This pipe spreads soap emulsion, at about 40 °C and an estimated 13 l/min, over the dies and wires of a drawing machine; it lies level across the machine, its axis 21.5 mm in front of an upright plate, through which a 19.9 mm feed pipe, narrowed to 4.6 mm at its mouth, enters it from behind. Measured from the feed pipe's axis, it must wet the first two dies, whose mouths lie 22.5 mm to the right, 38 mm lower and 5 and 18.5 mm in front of the bar's axis, and the wires 105 mm to the left and 129 mm to the right, which lie there from 5 to 261.5 mm in front of the bar's axis and from 39 to 17 mm below it, and it must feed a flat nozzle, 90 × 30 mm, that joins its front in line with the feed pipe and has eight 4 mm jets. End pieces with plugs close it for cleaning, the pump can reach 2.5 bar if the jets clog, and 40 are needed a year.

One straight tube can be both manifold and spray pipe, except for the outer wires. I saw 254 mm of 304 tube, 40 × 2 mm, and drill it in a jig; stainless steel stands the constant wetting. Its back clears the plate by 1.5 mm.

The 36 mm bore has 1,018 mm², so 13 l/min moves along it at only 0.2 m/s. But it enters through the feed pipe's 4.6 mm mouth, 16.6 mm², at 13 m/s, and strikes the front wall between the nozzle's ports. How evenly the jets share it must be tried on the first bar. At 2.5 bar the wall carries 0.25 × 18/2 = 2.3 MPa.

The feed pipe's 20 mm hole lies 12 mm left of the middle. Two 10 mm ports, 25 mm to either side of it, feed the nozzle; their 157 mm² exceed the 101 mm² of its eight jets. Each of the first two dies has its own 4 mm jet, 4 mm before its mouth. They lean 7.5° and 26° forward from vertical, so over a 38 mm drop they land 5 and 18.5 mm ahead, on the two wires, which carry the emulsion in. A single jet leaning 15° lands 10 mm ahead and strikes neither: its edges pass 3 mm in front of the first die's axis and 6 mm behind the second's.

The outer wires need more than a jet at each end. Twenty wires lie on each side, 13.5 mm apart. A 4 mm jet that points forward and 25° down meets them 73 mm ahead and 34 mm down, where it is 4/sin 25° = 9.5 mm across, so it wets only one of the twenty. Instead a 12 × 1 mm tube of the same steel, welded to the bar's front 10 mm from each end, runs level over them to 275 mm in front of the bar's axis. It has a 1 mm hole above each of the eighteen wires that it crosses; the two wires under the bar have 1 mm holes in the bar itself, leaning 7.5° and 26° forward. I drill all these after welding, so that the heat doesn't shift them. They clog sooner than 4 mm jets, so the last 10 mm of each tube is a welded end piece, tapped M8 for a plug, through which it can be cleaned. All forty holes have 31 mm² and the two dies' jets 25 mm², beside the nozzle's 101 mm², so the nozzle keeps 64% of the flow.

CAD program (CadQuery, mm):

```python
"""Spray bar. The origin is the middle of its axis, 12.15 mm right of the feed pipe's axis; x runs right, y backward, z up."""

import math
import cadquery as cq

RIGHT = (1, 0, 0)
FRONT = (0, -1, 0)
BACK = (0, 1, 0)
DOWN = (0, 0, -1)
CONE_X0, CONE_Z = 337, 961
CHAIN_PITCH = 12.7
CONE_CHAIN = (20, 20, 82)
DIE_L = 10
HOLDER_W = 75
BACKING_T = 5
SPRAY_X = 546
SPRAY_D = 40
SPRAY_L = 254
SPRAY_T = 2
FEED_PIPE_D = 20
SPRAY_PORT = 10
SPRAY_JET = 4
WIRE_JET = 1
WIRES = [5 + 13.5 * k for k in range(20)]  # how far each wire lies in front of the bar's axis
WIRE_LEANS = (7.5, 26)  # forward from vertical, at the two wires under the bar
TUBE_D, TUBE_T, TUBE_L = 12, 1, 275  # side tubes; their length counts from the bar's axis
TUBE_X = [s * (SPRAY_L / 2 - 10) for s in (-1, 1)]
TUBE_END_L, TUBE_PLUG_D = 10, 8


def sin(degrees):
    return math.sin(math.radians(degrees))


def cos(degrees):
    return math.cos(math.radians(degrees))


def pitch_radius(teeth):
    return CHAIN_PITCH / 2 / sin(180 / teeth)


def chain_span(n1, n2, links):
    """Distance between the axes, slant of the runs, and length of a run in pitches."""
    slant = 0
    for _ in range(8):
        run = (links - n1 * (0.5 + slant / 180) - n2 * (0.5 - slant / 180)) / 2
        slant = math.degrees(math.atan2(pitch_radius(n1) - pitch_radius(n2), run * CHAIN_PITCH))
    return run * CHAIN_PITCH / cos(slant), slant, run


def chain_stage(chain, driver, z):
    """From the driving shaft (x, z, turn): the driven shaft at height z, the chain's heading, and its first pin's phase."""
    centres, slant, run = chain_span(*chain)
    heading = math.degrees(math.asin((driver[1] - z) / centres))
    phase = (90 - slant - driver[2] + heading) * chain[0] / 360 % 1
    turn = (heading + 90 - slant - (phase - run) * 360 / chain[1]) % (360 / chain[1])
    return (driver[0] + centres * cos(heading), z, turn), heading, phase


LEFT_CONE = (CONE_X0, CONE_Z, 0)
RIGHT_CONE, CONE_HEADING, CONE_PHASE = chain_stage(CONE_CHAIN, LEFT_CONE, CONE_Z)
DIE_X = (CONE_X0 + RIGHT_CONE[0]) / 2
DIE_MOUTH_X = HOLDER_W / 2 - BACKING_T - DIE_L

SPRAY_HOLES = [
    (FEED_PIPE_D, BACK, [DIE_X - SPRAY_X]),  # feed
    (SPRAY_PORT, FRONT, [DIE_X - SPRAY_X + s * 25 for s in (-1, 1)]),  # into the nozzle
    *[(SPRAY_JET, (0, -sin(lean), -cos(lean)), [DIE_X + DIE_MOUTH_X - SPRAY_JET - SPRAY_X]) for lean in WIRE_LEANS],  # on the wires at the first two dies
    *[(WIRE_JET, (0, -sin(lean), -cos(lean)), TUBE_X) for lean in WIRE_LEANS],  # on the outer wires under the bar
]
TUBE_HOLES = [
    (TUBE_D - 2 * TUBE_T, FRONT, [(x, 0) for x in TUBE_X], TUBE_L - TUBE_END_L),  # bore
    (TUBE_PLUG_D, FRONT, [(x, 0) for x in TUBE_X], TUBE_L),  # M8 for the plug, drawn at the thread's size
    (WIRE_JET, DOWN, [(x, y) for x in TUBE_X for y in WIRES[2:]], TUBE_D),  # one above each outer wire in front of the bar
]

bar = (
    cq.Workplane("YZ", origin=(-SPRAY_L / 2, 0, 0))
    .circle(SPRAY_D / 2)
    .extrude(SPRAY_L)
)
tubes = (
    cq.Workplane(cq.Plane((0, 0, 0), RIGHT, FRONT))
    .pushPoints([(x, 0) for x in TUBE_X])
    .circle(TUBE_D / 2)
    .extrude(TUBE_L)
)
bore = (
    cq.Workplane("YZ", origin=(-SPRAY_L / 2, 0, 0))
    .circle(SPRAY_D / 2 - SPRAY_T)
    .extrude(SPRAY_L)
)
bar = bar.union(tubes).cut(bore)
for d, way, places in SPRAY_HOLES:
    holes = (
        cq.Workplane(cq.Plane((0, 0, 0), RIGHT, way))
        .pushPoints([(x, 0) for x in places])
        .circle(d / 2)
        .extrude(SPRAY_D)
    )
    bar = bar.cut(holes)

for d, way, places, depth in TUBE_HOLES:
    holes = (
        cq.Workplane(cq.Plane((0, 0, 0), RIGHT, way))
        .pushPoints(places)
        .circle(d / 2)
        .extrude(depth)
    )
    bar = bar.cut(holes)

result = bar
```
